A breaker must trip when it is rolled out of its cell: a rising plate then turns the 14 mm trip shaft, which frees the latch after 8° and needs up to 1.3 N m. Seen from the shaft's axis, the plate's 45° ramp runs at rest from 9.6 mm behind and 56 mm below to 21.6 mm behind and 44 mm below, with an upright edge under its front end; the plate rises 20 mm and lies 5 to 11 mm out from the drive's side plate. A 2.5 N spring pulls up 24 mm behind the axis, against a fixed 4 mm peg 14.7 mm behind and 10.7 mm above. The shaft has a 4 mm cross hole 9.5 mm out from the side plate, rising rearwards at 55°, and a bearing stands out 3.5 mm; 400 a year.

Ramp, spring and peg all act on the shaft's end, so one two-armed lever meets all three. It is laser cut from 10 mm S235; bore and pin holes are made in one jig.

- **Tail:** it ends in a 6 mm radius, 14 mm behind and 42 mm below the axis, about 0.8 mm clear of the ramp at rest. The ramp drives it forward until it rides on the plate's upright edge. The shaft has then turned about 14°, well past the 8° that frees the latch, and stays there while the plate rises on.
- **Spring arm:** it reaches 24 mm back, and its upper edge rests on the peg. The spring gives 2.5 × 24 = 60 N mm, little beside the 1.3 N m needed to trip.
- **Thickness:** 10 mm covers the full 6 mm of the rising plate and leaves 3 mm on each side of the 4 mm cross pin.
- **Hub:** its radius is 12 mm, 5 mm round the bore. The cross pin runs square to the line midway between the arms, so the drill goes through little more than the hub.

The model, in CadQuery:

```python
"""Trip lever.

The origin is on the shaft's axis, in the lever's inner face, 4.5 mm out from the side plate; x runs outward, y rearward and z up."""

from math import acos, atan2, cos, degrees, radians, sin
import cadquery as cq


def polar(r, angle):
    return cq.Vector(r * cos(radians(angle)), r * sin(radians(angle)))


def heading(v):
    return degrees(atan2(v.y, v.x))


O = cq.Vector(0, 0)
DOWEL = {d: d - 0.02 for d in (4, 6, 8, 10)}  # reamed holes of pressed dowels
SMALL_PIN = 4
SMALL_LEVER_T, SMALL_HUB_R = 10, 12  # the lever's thickness and the radius of its hub
TRIP_D = 14
TOE_R = 6
TRIP_TAIL, TRIP_PIN_ANGLE = cq.Vector(14, -42), -35
POST_D = 4
SPRING_ARM = 24


def lever(thickness, *eyes):
    """Round eyes (place, radius), each joined to the next by tangents."""
    body = cq.Workplane("YZ")
    eyes = [(cq.Vector(p), r) for p, r in eyes]
    for (p, a), (q, b) in zip(eyes, eyes[1:]):
        way, spread = heading(q - p), degrees(acos((a - b) / (q - p).Length))
        arm = (
            cq.Workplane("YZ")
            .moveTo(*(p + polar(a, way + spread)).toTuple()[:2])
            .threePointArc(
                (p - polar(a, way)).toTuple()[:2],
                (p + polar(a, way - spread)).toTuple()[:2],
            )
            .lineTo(*(q + polar(b, way - spread)).toTuple()[:2])
            .threePointArc(
                (q + polar(b, way)).toTuple()[:2],
                (q + polar(b, way + spread)).toTuple()[:2],
            )
            .close()
            .extrude(thickness)
        )
        body = body.union(arm)
    return body


def cross_hole(d, x, angle):
    """A pin hole through a shaft along x, square to an arm at that angle."""
    return (
        cq.Workplane("XY", origin=(x, 0, 0))
        .circle(d / 2)
        .extrude(35, both=True)
        .rotate((0, 0, 0), (1, 0, 0), angle)
    )


bores = (
    cq.Workplane("YZ")
    .circle(TRIP_D / 2)
    .moveTo(SPRING_ARM, 0)
    .circle(DOWEL[POST_D] / 2)
    .extrude(SMALL_LEVER_T)
)

result = (
    lever(SMALL_LEVER_T, ((SPRING_ARM, 0), 6), (O, SMALL_HUB_R), (TRIP_TAIL, TOE_R))
    .cut(bores)
    .cut(cross_hole(SMALL_PIN, SMALL_LEVER_T / 2, TRIP_PIN_ANGLE))
)
```
